A 5 mm steel rope drops from a jib's tip through a fixed cup, and the operator tows the arms along by pulling the load sideways. Something must guide the rope where it leaves, without kinking or sawing it.

Heights are from the top of the cup's floor. The floor is 6 thick with a 20 mm hole on the rope's line. Below it the cup is open, 74 across, down to -58, where its inner edge is rounded to 2.5 mm. Above the floor, keep within 10 mm. When the rope is changed, its end fitting, 10 mm across, is drawn through.

The rope carries 3.0 kN and normally leans by a few degrees, with up to about 100 N of side force. With a slack rope the lean can be much larger. It must be replaceable without a new cup. Quantity: 200 a year.

The rope rubs here whenever the arms are towed, so the bush should wear before the rope does. I turn it from phosphor bronze, which is softer than rope wire and runs well against steel.

The bore is 11 mm, so the 10 mm end fitting passes. Towards the mouth it opens on a 25 mm radius, tangent to the bore, until the wall leans about 55° from the vertical. A rope leaning by up to about 45° lies on this round surface alone and never on an edge. Beyond that it meets the cup's lower rim as well, whose 2.5 mm radius is a sharp bend for a 5 mm rope; only a slack rope leans so far. The mouth is 34 mm wide, in a body of 38 that stays well inside the cup.

A 19.94 mm neck goes up through the floor's hole, and the body's shoulder bears against the floor from below. A circlip in a groove just above the floor holds it, so it can be changed and the cup kept. The upper end of the bore is chamfered too.

The model, in build123d:

```python
"""Rope bush. A bell mouth: the arms are towed by the rope, which leans on it."""

from build123d import *

CUP_FLOOR = 6
BUSH_D = 20
BUSH_BORE, BUSH_LOW, BELL_D, BELL_R, BUSH_CLIP = 11, -36, 38, 25, (19, 1.3)  # the rope's terminal passes; groove for DIN 471 circlip 20 x 1.2
BUSH_OUT = [(BELL_D / 2 - 0.5, BUSH_LOW), (BELL_D / 2, BUSH_LOW + 0.5), (BELL_D / 2, -CUP_FLOOR), (BUSH_D / 2 - 0.03, -CUP_FLOOR), (BUSH_D / 2 - 0.03, 3), (BUSH_D / 2 - 0.5, 3.5)]
BUSH_IN = [(17, BUSH_LOW), (BUSH_BORE / 2, BUSH_LOW + 8, BELL_R), (BUSH_BORE / 2, 2.5), (BUSH_BORE / 2 + 1, 3.5)]
UP = (Align.CENTER, Align.CENTER, Align.MIN)
CUT = Mode.SUBTRACT


def half_section(outside, inside=()):
    """Half of a turned piece: both lists are (radius, z), from below; a third size rounds that corner."""
    corners = [*outside, *reversed(inside or [(0, outside[0][1]), (0, outside[-1][1])])]
    with BuildSketch(Plane.XZ) as s:
        Polygon(*[c[:2] for c in corners], align=None)
        for r, z, radius in (c for c in corners if len(c) == 3):
            fillet(s.vertices().sort_by_distance((r, z, 0))[0], radius)
    return s.sketch


def ring(bore, outside, height):
    with BuildPart() as p:
        Cylinder(outside / 2, height, align=UP)
        Hole(bore / 2)
    return p.part


with BuildPart() as p:
    revolve(half_section(BUSH_OUT, BUSH_IN), Axis.Z)
    add(ring(BUSH_CLIP[0], BUSH_D + 2, BUSH_CLIP[1]), mode=CUT)

result = p.part
```
